The feet of a small walking robot get kicked, scuffed and stood on, and each needs a cover over its metal plate. Datum: the plate's underside, below the ankle; y runs to the heel, in mm.

- Plate: 38.4 wide, from y −53 to 41, 5 thick, with round ends.
- An ankle block, 28 wide, from y −16.9 to 24, is screwed on it from below; higher up it has a bar 39 wide.
- The head of a pivot screw, 9 across, stands out of the block's front from y −17 to −21; its underside is 15 above the datum, and the cover must pass below it.
- Two 2.2 mm tapping screws come up through the plate at y −34 and 29, and reach 4.5 above its top.
- A rubber sole is bonded under the plate.
- The shin tips 39° fore and aft above, so stay under 18 high.
- The same piece fits left and right.
- It must be cheap to renew; 1600 a year.

The ankle block's bar is too wide to pass through the cover, so cover and plate are joined first, by two screws from below, and then go under the block together. Renewing the cover means peeling off the sole and bonding a new one.

It is moulded in PC-ABS, 1.8 mm thick, and painted. The outline is 106 × 46 mm, which overhangs the plate by 3.8 mm at the sides, 7 at the toe and 5 at the heel, so a kick meets plastic first. The top rises to 14 mm ahead of the ankle, 1 mm below the pivot screw's head, and falls to about 4 at the toe's tip, with rounded ends that slide off obstacles. It is symmetrical, so one tool serves both feet.

The window clears the ankle block by 0.3 mm all round. Two 5.4 mm posts stand on the plate's top, with 1.75 mm pilot holes 5.2 mm deep for the screws. Everything faces up or down, so the mould opens straight and needs no slides.

The model, in build123d:

```python
"""Foot shell. Its origin is on the ankle's roll axis, 19.5 above the plate's underside; z points up, and y to the heel."""

import math
from bisect import bisect
from itertools import accumulate
from types import SimpleNamespace
from build123d import *

DRAFT = 0.6  # of a moulding's rims, posts, windows and bores


def rise(angle, run=1.0):
    return run * math.tan(math.radians(angle))


BUSH_FLANGE = (11, 1)
X, Y, Z = Vector(1, 0, 0), Vector(0, 1, 0), Vector(0, 0, 1)
PLANES = {"x": (Plane.YZ, X), "y": (Plane.XZ, Y), "z": (Plane.XY, Z)}
ANKLE_Z = 22
CRANK = 20


def cornered(*corners):
    """A polygon of (u, v) corners; a third number rounds that corner."""
    clockwise = sum((b[0] - a[0]) * (b[1] + a[1]) for a, b in zip(corners, corners[1:] + corners[:1])) > 0
    face = Face(Wire.make_polygon([Vector(c[0], c[1]) for c in corners[::-1 if clockwise else 1]]))
    for u, v, radius in (c for c in corners if len(c) > 2):
        face = face.fillet_2d(radius, [face.vertices().sort_by_distance((u, v, 0))[0]])
    return face


def patch(u0, u1, v0, v1, radius=0.0):
    return cornered(*[(u, v, radius) if radius else (u, v) for u, v in ((u0, v0), (u1, v0), (u1, v1), (u0, v1))])


def prism(face, axis, a, b):
    """The face drawn out from a to b: along "x" it is given in (y, z), along "y" in (x, z), along "z" in (x, y)."""
    plane, way = PLANES[axis]
    return Solid.extrude(Pos(way * a) * (plane * face.face()), way * (b - a))


FORK_T = 4.8
PIVOT_GAP = BUSH_FLANGE[1] + 0.1  # the flange, and end play
CROSS_Y = 11
CLEVIS_IN = CROSS_Y + PIVOT_GAP
HEEL_R = 5
SOLE_T = 2.5
FOOT_T = 5
CLEVIS_W = 14
FOOT_TOP = SOLE_T + FOOT_T - ANKLE_Z
FOOT_W, TOE_Y, HEEL_Y = 23, -60, 46
TOE_ROUND, HEEL_ROUND = 21, 18
FOOT_SCREW_Y = (-34, 29)
FOOT_SEAT = 2
WALL = 1.8
ROOM = 0.3
SKIN_DRAFT, END_DRAFT = 2.5, 1  # of the skin at a seam, and of a closed end; flanks that would be parallel lean so
SHUT_OFF, OVERHANG = 3.5, 7  # the core goes on past an open end, and leans there
PAST = 0.4  # a half body starts this far beyond its seam
FAR, DEEP = 400, 60
ALL = (-FAR, FAR)
FRONT, WHOLE, BACK = -1, 0, 1
ALONG_FRONT = Plane((0, 0, 0), x_dir=X, z_dir=-Y)
POST_D = 5.4
PILOT_HOLE = 1.75
SHORT_SCREW = 6.5


def section(side, z, x0, x1, y0, y1, n_front, n_back, n_corner, lean=0.0):
    """A whole section, or its front or back half, whose flanks lean in from the seam."""
    root, deep = ((y0 + y1) / 2, (y1 - y0) / 2) if side == WHOLE else (y1 if side == FRONT else y0, y1 - y0)
    points = []
    for k in range(32) if side == WHOLE else range(-8, 9):
        s, c = math.sin(k * math.pi / 16), math.cos(k * math.pi / 16)
        n = n_front if c < 0 and side == WHOLE else n_back if s > 0 else n_corner
        reach = (abs(s) ** n + abs(c) ** n) ** (-1 / n)
        out = abs(side) * deep * c * reach
        half = (x1 - x0) / 2 - rise(SKIN_DRAFT, out) * (1 - c * reach)
        points.append(Vector((x0 + x1) / 2 + half * s * reach, root + (side or 1) * deep * c * reach, z + lean * out))
    if side == WHOLE:
        return Wire([Edge.make_spline(points, periodic=True, parameters=list(range(33)))])
    return Wire([Edge.make_spline(points, parameters=list(range(17))), Edge.make_line(points[-1], points[0])])


def between(a, b, z):
    """The row at z, on the straight line through two others."""
    return [u + (v - u) * (z - a[0]) / (b[0] - a[0]) for u, v in zip(a, b)]


def rounded(side, row, next_row, depth, kx, ky):
    out = []
    for f in (0.1, 0.25, 0.4, 0.55, 0.7, 0.82, 0.92, 0.98, 1):
        z, x0, x1, y0, y1, *rest = between(row, next_row, row[0] + depth * (1 - math.sqrt((1 - f * f) / 0.99)))
        fx, fy, middle, root = kx + (1 - kx) * f, ky + (1 - ky) * f, (x0 + x1) / 2, (y1, (y0 + y1) / 2, y0)[side + 1]
        out.append([z, *(middle + (x - middle) * fx for x in (x0, x1)), *(root + (y - root) * fy for y in (y0, y1)), *rest[:-1], math.copysign(rise(SHUT_OFF, 1 - f), depth)])
    return out


def even(rows):
    """Rows at even steps, on curves that follow the given ones and never overshoot them."""
    steps = [math.hypot(b[0] - a[0], max(abs(v - u) for u, v in zip(a[1:5], b[1:5]))) for a, b in zip(rows, rows[1:])]
    rates = [[(v - u) / h for u, v in zip(a, b)] for a, b, h in zip(rows, rows[1:], steps)]
    slopes = [rates[0], *([2 * p * q / (p + q) if p * q > 0 else 0 for p, q in zip(a, b)] for a, b in zip(rates, rates[1:])), rates[-1]]
    run, count, out = [0, *accumulate(steps)], min(max(round(sum(steps) / 5), 26), 60), []
    for i in range(count):
        s = i * run[-1] / (count - 1)
        k = min(bisect(run, s) - 1, len(steps) - 1)
        t, h = (s - run[k]) / steps[k], steps[k]
        out.append([(1 + 2 * t) * (1 - t) ** 2 * a + t * (1 - t) ** 2 * h * p + t * t * (3 - 2 * t) * b + t * t * (t - 1) * h * q for a, b, p, q in zip(rows[k], rows[k + 1], slopes[k], slopes[k + 1])])
    return [out[0], *([(a + 4 * b + c) / 6 for a, b, c in zip(*three)] for three in zip(out, out[1:], out[2:])), out[-1]]


def full_row(side, z, x, y0, y1, n):
    front, back, *corner = n if isinstance(n, tuple) else (n, n)
    own = front if side == FRONT else back
    return [z, *(x if isinstance(x, tuple) else (-x, x)), y0, y1, front, own, *(corner or [own]), 0.0]


def body(rows, side, wall=0.0, start=None, end=None, seam=0.0, at=Plane.XY):
    """The solid through the rows or, with a wall, the room in it. An end that is None stays open; "flat" closes it square.
    A half body is widest at y = seam or, where that is None, at each row's own edge."""
    rows = [full_row(side, *row) for row in rows]
    near = [(rows[max(k - 1, 0)], rows[min(k + 1, len(rows) - 1)]) for k in range(len(rows))]
    inward = lambda k, i: (1 if i % 2 else -1) * wall * math.hypot(1, (near[k][1][i] - near[k][0][i]) / (near[k][1][0] - near[k][0][0]))
    root = {FRONT: 4, BACK: 3}.get(side)
    place = lambda k, i: rows[k][i] + inward(k, i) if i != root else (rows[k][i] if seam is None else seam) - side * PAST * (2 if wall else 1)
    rows = [[row[0], *(place(k, i) for i in range(1, 5)), *row[5:]] for k, row in enumerate(rows)]
    for way, how in ((1, start), (-1, end)):
        first, second, *rest = rows[::way]
        if how:
            ends = [[first[0] + way * wall, *between(first, second, first[0] + way * wall * (how == "flat"))[1:-1], way * rise(END_DRAFT)]]
        else:
            ends = [[*between(first, second, first[0] - way * OVERHANG)[:-1], way * rise(SHUT_OFF)]] * bool(wall) + [[*first[:-1], way * rise(DRAFT)]]
        if isinstance(how, tuple):
            ends = rounded(side, ends[0], second, way * (how[0] - wall), *how[1:])
        rows = [*ends, second, *rest][::way]
    return Solid.make_loft([at * section(side, *row) for row in even(rows)])


def peg(at, d, z0, z1, angle=0.0):
    """Along at's z, and d across at z0; it widens by the angle toward z1."""
    base, length = Plane((0, 0, z0), z_dir=Z * (z1 - z0)), abs(z1 - z0)
    return at * (Solid.make_cone(d / 2, d / 2 + rise(angle, length), length, base) if angle else Solid.make_cylinder(d / 2, length, base))


def tapered(face, axis, a, b, angle=DRAFT):
    """A prism that has the face's size at a, and widens by the angle toward b."""
    solid, way = prism(face, axis, a, b), PLANES[axis][1]
    return solid.draft([f for f in solid.faces() if abs(f.normal_at().dot(way)) < 0.5], Plane(way * a, z_dir=way * (a - b)), angle)


def block(x, y, z):
    return Solid.make_box(x[1] - x[0], y[1] - y[0], z[1] - z[0], Plane((x[0], y[0], z[0])))


def skin(pull, outside, room, parted, posts=(), pins=(), cuts=(), openings=(), slides=()):
    """A shell as its mould sees it. The cavity leaves along the pull and forms the outside, with its cuts. The core stands on what is parted off,
    and forms the room with its posts and pins, and the openings that face it. Each slide is the steel that it takes up, and its way out."""
    with BuildPart() as shape:
        add(outside, clean=False)
        add(parted, clean=False, mode=Mode.SUBTRACT)
        if cuts:
            add(cuts, clean=False, mode=Mode.SUBTRACT)
    with BuildPart() as core:
        add(room, clean=False)
        if posts:
            add(posts, clean=False, mode=Mode.SUBTRACT)
        if pins:
            add(pins, clean=False)
    return SimpleNamespace(pull=pull, outside=shape.part, room=core.part, parted=parted, openings=list(openings), slides=list(slides))


FOOT_RIM = FOOT_TOP - FOOT_T
FOOT_ROWS = [(-y, FOOT_W, FOOT_RIM, FOOT_RIM + high, n) for y, high, n in ((HEEL_Y, 12.5, 3.2), (20, 12.8, 3.4), (-18, 14, 3.2), (-36, 13, 3), (TOE_Y, 10.5, 2.8))]
FOOT_ENDS = [(r, 1 - r / FOOT_W, 0.35) for r in (HEEL_ROUND, TOE_ROUND)]


def foot_skin():
    shape = lambda wall: body(FOOT_ROWS, BACK, wall, *FOOT_ENDS, FOOT_RIM, ALONG_FRONT)
    posts = [Pos(0, y, FOOT_TOP) for y in FOOT_SCREW_Y]
    window = tapered(patch(-CLEVIS_W - ROOM, CLEVIS_W + ROOM, -CLEVIS_IN - FORK_T - ROOM, CRANK + HEEL_R - 1 + ROOM, 0.8), "z", FOOT_TOP, 0)
    return skin(Z, shape(0), shape(WALL), block(ALL, ALL, (-FAR, FOOT_RIM)), [peg(at, POST_D, 0, DEEP, DRAFT) for at in posts], [peg(at, PILOT_HOLE, -1, SHORT_SCREW - FOOT_SEAT + 0.7) for at in posts], [window])


shell = foot_skin()

with BuildPart() as piece:
    add(shell.outside, clean=False)
    for steel in (shell.room, *shell.openings):
        add(steel, clean=False, mode=Mode.SUBTRACT)

result = piece.part
```
